On a serving robot's right arm, a 38 mm steel tube carries the tray and a light removable cover gives the shape; this part forms the arm's inner side, steadies the tube at the wrist and holds the cover. Work from the shoulder axis and the arm's mid-plane. The arm slopes 24 degrees down for 95 mm, then 7 degrees down to a steel wrist plate 149 mm further on. A steel shoulder tube of 88.9 mm passes through the inner side, whose outer face is 38 mm from the mid-plane. The cover slides on from the outer side; its inner faces lie 46.5 mm above and below the upper arm's axis, and 38.5 mm at the forearm. Its 2.9 mm tapping screws enter from above, 10 mm in from the inner side, at 42 mm along the upper arm and 45 and 130 mm along the forearm. The cover weighs about 0.3 kg. 150 a year.

It has to join a steel shoulder tube and a steel wrist plate for good, so it is steel sheet that can be welded to both: 1.52 mm DC01, laser-cut and bent.

The rear end is cut to a saddle of 89.1 mm, which seats on the 88.9 mm tube and places the plate for welding. The front end stops at the wrist plate.

Lips 17 mm deep turn outward along the top and bottom. The upper ones lie 0.04 mm under the cover, so it rests on them, and they carry three 2.3 mm pilot holes. With the screws 10 mm in, 7 mm of lip remains beyond their centres, and 5.85 mm beyond the edge of the pilot holes. The lower lips stay 1.2 mm clear, so the cover slides on without jamming.

The arm turns by 17 degrees at the elbow, and one straight bend can't follow that. Each lip is therefore split there into two, with a gap between.

The part in build123d (millimetres):

```python
"""Right arm plate."""

from functools import cache
from math import cos, radians, sin
from build123d import *

T16 = 1.52
T11 = 3.04
PILOT = {2.2: 1.7, 2.9: 2.3}  # holes for tapping screws
ARM_W = 76
UPPER_A, UPPER_L, UPPER_H = 24, 95, 48  # slope, length of the 38 mm tube's axis, half depth
FORE_A, FORE_L, FORE_H = 7, 152, 40
ARM_LIP = 17
ARM_SCREW_IN = 10
LIP_SEAT, COVER_PLAY = 0.04, 1.2  # the cover lies on the upper lips, and clears the lower ones and the wrist plate
UPPER_SCREW, FORE_SCREWS = 42, (45, 130)
STUB_D = 88.9
ELBOW_A = UPPER_A - FORE_A
FORWARD = Location(Plane.XZ)  # z to the front, y up
UPPER = Rot(UPPER_A, 0, 0)
FORE = UPPER * Pos(0, -UPPER_L, 0) * Rot(-ELBOW_A, 0, 0)


def holes(places, d, reach=8):
    """Holes through the walls that lie within reach of each place."""
    with Locations(*places):
        Cylinder(d / 2, 2 * reach, mode=Mode.SUBTRACT)


def nearest(vertices, point):
    return vertices.sort_by_distance((*point, 0))[0]


def folded(plane, line, t):
    """The section of a sheet, t thick, folded along this centre line with an inside radius of t."""
    points = [Vector(p) for p in line]
    normals = [(b - a).normalized().rotate(Axis.Z, 90) for a, b in zip(points, points[1:])]
    mitres = [normals[0], *[(m + n) / (1 + m.dot(n)) for m, n in zip(normals, normals[1:])], normals[-1]]
    left, right = ([p + m * s * t / 2 for p, m in zip(points, mitres)] for s in (1, -1))
    with BuildSketch(plane) as section:
        Polygon(*[(p.X, p.Y) for p in right + left[::-1]], align=None)
        for i in range(1, len(points) - 1):
            inner, outer = (left, right) if normals[i - 1].cross(normals[i]).Z > 0 else (right, left)
            fillet(nearest(section.vertices(), (inner[i].X, inner[i].Y)), t)
            fillet(nearest(section.vertices(), (outer[i].X, outer[i].Y)), 2 * t)
    return section.sketch


def cover_holes(side):
    """The screws of an arm's cover, on its outer face; side 1 is the left arm."""
    x = side * (ARM_SCREW_IN - ARM_W / 2)
    return [UPPER * Pos(x, -UPPER_SCREW, UPPER_H), *[FORE * Pos(x, -s, FORE_H) for s in FORE_SCREWS]]


def on_upper(s, h):
    """(y, z) of the place s along the upper arm and h above its axis."""
    p = (UPPER * Pos(0, -s, h)).position
    return p.Y, p.Z


def on_fore(s, h):
    p = (FORE * Pos(0, -s, h)).position
    return p.Y, p.Z


def elbow(inset):
    """How far along the forearm its top face meets the upper arm's."""
    return (UPPER_H - inset - (FORE_H - inset) * cos(radians(ELBOW_A))) / sin(radians(ELBOW_A))


@cache
def make_left_arm_plate():
    """The arm's inner face, saddled on the shoulder tube; it props the 38 mm tube at the wrist, and the cover is screwed to its upper lips."""
    x, start, end, lips, edges = -ARM_W / 2, 22, FORE_L - T11, [], []
    for up, play in ((1, LIP_SEAT), (-1, COVER_PLAY)):
        web = play + 3 * T16
        upper, fore, s = UPPER_H - web, FORE_H - web, up * elbow(web)
        reach, relief = s * cos(radians(ELBOW_A)) - up * fore * sin(radians(ELBOW_A)), 3 + up
        lips += [(UPPER, up, upper, start, UPPER_L + reach - relief), (FORE, up, fore, s + relief, end)]
        edges += [on_upper(start, up * upper), on_fore(s, up * fore), on_fore(end, up * fore)][::up]
    with BuildPart() as plate:
        with BuildSketch(Plane.YZ.offset(x)):
            Polygon(*edges, align=None)
            Circle(STUB_D / 2 + 0.1, mode=Mode.SUBTRACT)
        extrude(amount=T16, dir=(1, 0, 0))
        for frame, up, h, s0, s1 in lips:
            z = up * (h + 1.5 * T16)
            extrude(folded(Plane(frame * Pos(0, -s0, 0) * FORWARD), [(x + T16 / 2, up * (h - 2)), (x + T16 / 2, z), (x + ARM_LIP, z)], T16), s1 - s0, dir=Plane(frame * FORWARD).z_dir)
        holes(cover_holes(1), PILOT[2.9], 5)
    return plate.part


with BuildPart() as plate:
    mirror(make_left_arm_plate(), Plane.YZ)

result = plate.part
```
